Please design the foot that holds a side wall of a robot's turning body down on its turntable. There are two walls per robot, so 240 feet a year.

Datum: the middle of the wall's lower edge, on its inner face. The wall is 15.88 mm steel plate, 600 mm long at the bottom. The turntable has a milled pad that reaches 47 mm inward from the wall. In it, 26 mm from the wall, are M12 threads at x = ±90 and ±245 mm, and places for 10 mm dowels at ±180 mm.

The arm tips the wall lengthwise with up to 3 kN m in motion. Slewing pushes it along its length with 5.5 kN. The wall must stand square, and its edge and the foot must bear on the pad together.

Flat bar of S235, 44.45 mm wide, fits on the 47 mm pad and needs only sawing to 600 mm. It is welded along the wall's inner face. Then its sole is milled together with the wall's lower edge, so both bear on one plane. That leaves 18 mm of thickness.

A groove 8 mm wide and 3 mm deep runs along the lower corner at the wall. The weld below lies in it and does not hold the foot off the pad.

If one rear screw takes all the tipping, it pulls with 3,000 / 0.545 = 5.5 kN. At the wall, where the foot is 15 mm thick and 26 mm from the screw, 100 mm of length then sees about 38 MPa.

The M12 holes are 13.5 mm, so the wall can be set. Only then, at the trial assembly, are the two dowel holes drilled and reamed through foot and turntable together. Their dowels fix where it stands and take the push from slewing.

CAD program (build123d, mm):

```python
"""Wall foot."""

from functools import cache
from build123d import *

CUT = Mode.SUBTRACT


def grid(xs, ys):
    return [Vector(x, y) for x in xs for y in ys]


def both(size):
    return (-size, size)


CLEAR = {3: 3.4, 4: 4.5, 5: 5.5, 6: 6.6, 8: 9, 10: 11, 12: 13.5, 16: 17.5, 20: 22}
DOWEL = 10
SLIP = 0.02
WALL_Y = 250
WALL_FOOT, WELD_GROOVE = (600, 44.45, 18), (8, 3)
FOOT_Y = WALL_Y - 26
WALL_SCREWS_X, WALL_DOWELS_X = (*both(245), *both(90)), both(180)


def clearance(size):
    Hole(CLEAR[size] / 2)


@cache
def make_wall_foot():
    """y = 0 lies against the wall."""
    with BuildPart() as part:
        Box(*WALL_FOOT, align=(Align.CENTER, Align.MAX, Align.MIN))
        Box(WALL_FOOT[0], *WELD_GROOVE, align=(Align.CENTER, Align.MAX, Align.MIN), mode=CUT)
        with Locations(*grid(WALL_SCREWS_X, [FOOT_Y - WALL_Y])):
            clearance(12)
        with Locations(*grid(WALL_DOWELS_X, [FOOT_Y - WALL_Y])):
            Hole((DOWEL + SLIP) / 2)
    return part.part


result = make_wall_foot()
```
